A carafe's stopper is screwed down by hand until it meets a fixed stop, and this gasket must then seal it against hot drink at 100 °C and 0.3 bar. Too stiff a gasket would keep the stopper from reaching its stop, so the gasket's share of the closing torque should stay below 1 Nm even when dry.

Measured down from the stopper's flat underside, the sealing ledge lies at 3.8 mm; it is a flat ring from 46 to 56 mm in diameter. The gasket hangs on the stopper's neck, 32.4 mm across, which has a groove 0.8 mm deep between 2.9 and 5.1 mm down. It turns with the stopper and slides on the ledge, and users pull it off for washing. 100,000 a year are wanted.

A flat ring squeezed between stopper and ledge would be too stiff: 4 mm wide and pressed by a fifth, it needs about 250 N and some 6 Nm at dry friction. I use a lip that bends instead. It is compression moulded in silicone of 45 Shore A, which stands 100 °C and stretches over the neck.

Free, the lip reaches 4.8 mm down, so the ledge bends it by 1 mm. I estimate 19 N for that, still to be tested. At a radius of 24.6 mm, with a friction coefficient of 1, this makes about 0.5 Nm.

The lip slants inward from a 1.2 mm web. Pressure in the jug reaches its inner face and presses it harder onto the ledge.

The hub has a 31.2 mm bore and so grips the neck with 0.6 mm of stretch on the radius. A rib 2 mm high at its lower end drops into the groove, which stops the gasket from slipping off when the stopper is lifted.

CAD program (FreeCAD, mm):

```python
"""Stopper gasket. Its hub grips the stopper's neck; its lip points inward, so the jug's pressure adds to its push on the ledge. z = 0 is the face against the stopper."""

import math

import FreeCAD as App
import Part
from FreeCAD import Vector

LEDGE_Z = -30
BODY_Z = -26.2
SEAT_R = 13
SEAT_W = 3.2
STOPPER_GASKET, STOPPER_GASKET_WEB, STOPPER_GASKET_HUB = BODY_Z - LEDGE_Z + 1, 1.2, 5  # 19 N bend its lip by 1
LIP_R, STOPPER_GASKET_R = 24.6, 28
HUB_RIB, HUB_RIB_H = 0.8, 2  # lies in a groove of the stopper's neck
STRETCH = 0.6


def profile(*corners):
    """A closed section in the XZ plane through corners (x, z) or (x, z, radius)."""
    points = [Vector(c[0], 0, c[1]) for c in corners]
    ends, arcs = [], []
    for i, (point, corner) in enumerate(zip(points, corners)):
        if len(corner) == 2:
            ends.append((point, point))
            arcs.append(None)
            continue
        radius = corner[2]
        back = (points[i - 1] - point).normalize()
        ahead = (points[(i + 1) % len(points)] - point).normalize()
        half = back.getAngle(ahead) / 2
        start = point + back * (radius / math.tan(half))
        end = point + ahead * (radius / math.tan(half))
        middle = point + (back + ahead).normalize() * (radius / math.sin(half) - radius)
        ends.append((start, end))
        arcs.append(Part.Arc(start, middle, end).toShape())

    edges = []
    for i, arc in enumerate(arcs):
        edges.append(Part.LineSegment(ends[i - 1][1], ends[i][0]).toShape())
        if arc:
            edges.append(arc)
    return Part.Face(Part.Wire(edges))


bore, web, hub, tip = SEAT_R + SEAT_W - STRETCH, -STOPPER_GASKET_WEB, -STOPPER_GASKET_HUB, -STOPPER_GASKET
section = profile((bore, 0), (STOPPER_GASKET_R, 0, 0.5), (STOPPER_GASKET_R, web - 1, 1), (LIP_R + 0.3, tip), (LIP_R - 0.2, tip), (LIP_R - 0.8, tip + 0.7, 0.3),
                  (LIP_R + 0.8, web - 0.6, 0.5), (LIP_R + 0.8, web, 0.3), (bore + 2.2, web, 0.8), (bore + 2, hub, 0.5),
                  (bore - HUB_RIB, hub), (bore - HUB_RIB, hub + HUB_RIB_H), (bore, hub + HUB_RIB_H))

result = section.revolve(Vector(0, 0, 0), Vector(0, 0, 1), 360)
Part.show(result)
```
